With the power off, an operator turns a router's axes by hand at the back of each motor. Four motors a machine make 8,000 knobs a year.

Requirements:
- Shaft: 8 mm diameter, 14 mm long behind the motor, with a flat 3.5 mm from its axis.
- The motor's back is 56.4 mm square; the knob shouldn't be wider.
- Turning the vertical axis with its load takes about 0.25 N m.
- Fingers need room between the grip and the motor.
- In operation it spins in the open at up to 250 rpm, so nothing may stick out of its rim.
- It must come off for a motor change, and must not rub on the motor.

Grip diameter follows from the torque. On a 32 mm disc, 0.25 N m takes 0.25 / 0.016 = 16 N at the rim, easy for two fingers, and the disc stays well inside the motor's outline.

The disc is 8 mm thick. An 18 mm hub, 5 mm long, faces the motor. With 1 mm left free, the disc stands 6 mm off the motor's back and the whole knob uses the 14 mm of shaft.

A radial M4 hole through the disc holds a set screw against the shaft's flat. A 12 mm screw ends 15.5 mm from the axis, half a millimetre below the rim, so nothing catches a sleeve while it spins. Both rims have 1 mm chamfers.

All of it is round about one axis, so it is turned from 6061-T6 bar and the bore reamed to 8.05 mm. Only the set-screw hole is cross-drilled. It is tumbled and anodised.

The part in FreeCAD (millimetres):

```python
"""Hand knob."""

import FreeCAD as App
import Part
from FreeCAD import Vector

KNOB_D, KNOB_T, KNOB_HUB_D, KNOB_HUB_L, KNOB_BORE, KNOB_CHAMFER = 32, 8, 18, 5, 8.05, 1
Y, Z = Vector(0, 1, 0), Vector(0, 0, 1)

knob = Part.makeCylinder(KNOB_D / 2, KNOB_T)
knob = knob.makeChamfer(KNOB_CHAMFER, [e for e in knob.Edges if isinstance(e.Curve, Part.Circle)])
hub = Part.makeCylinder(KNOB_HUB_D / 2, KNOB_HUB_L, Vector(0, 0, -KNOB_HUB_L), Z)
knob = knob.fuse(hub).removeSplitter()

bore = Part.makeCylinder(KNOB_BORE / 2, KNOB_HUB_L + KNOB_T + 2, Vector(0, 0, -KNOB_HUB_L - 1), Z)
knob = knob.cut(bore)

# Radial hole from the bore out through the rim
radial_hole = Part.makeCylinder(2, KNOB_D / 2 + 1, Vector(0, 0, KNOB_T / 2), Y)
knob = knob.cut(radial_hole)

result = knob.removeSplitter()
Part.show(result)
```
